- Holds up the edge of a rail cart's deck where it overhangs the main girder, and backs the skirt along that edge.
- Datum: the girder's outer web and the deck's underside.
- The skirt's inner face is 107 mm out. Its lower edge is 120 below the deck.
- The web is flat and free for at least 230 mm down.
- Supports stand every 700 mm. At proof load one takes up to 16 kN, centred 66 mm out.
- Weld seams run along the deck at the web and at the skirt.
- Dry, dusty halls; 800 a year.

A 16 kN load at 66 mm makes 1.06 kN m at the web, so the plate is deepest there: 220 mm, tapering to the skirt's 120. With the upper 20 mm cut away for the seam, 200 mm of 12 mm plate is left at the root. Its modulus is 80,000 mm³, and the stress is 13 MPa.

It is laser cut from S235. The bottom has a 20 mm flat before the slope begins, which avoids a sharp point at the end of the weld. Both upper corners are cut off by 20 mm, so the seams under the deck run past.

The part in CadQuery (millimetres):

```python
"""Gusset."""

import cadquery as cq

GAUGE = 1435
RAIL_HEAD = 51
TRACK = (GAUGE + RAIL_HEAD) / 2
DECK_W = 2000
THIN_PLATE = 12
LIP = 5  # the deck stands out over skirts and end plates
SKIRT_H, SKIRT_T = 120, 20
SKIRT_IN = DECK_W / 2 - LIP - SKIRT_T
GIRDER_W = 250
WEB_OUT = TRACK + GIRDER_W / 2
SNIPE = 20
BEAM_H = 220
OUTRIGGER = SKIRT_IN - WEB_OUT

outline = [
    (0, -SNIPE),
    (0, -BEAM_H),
    (SNIPE, -BEAM_H),
    (OUTRIGGER, -SKIRT_H),
    (OUTRIGGER, -SNIPE),
    (OUTRIGGER - SNIPE, 0),
    (SNIPE, 0),
]
gusset = cq.Workplane("XY").polyline(outline).close().extrude(THIN_PLATE)

result = gusset
```
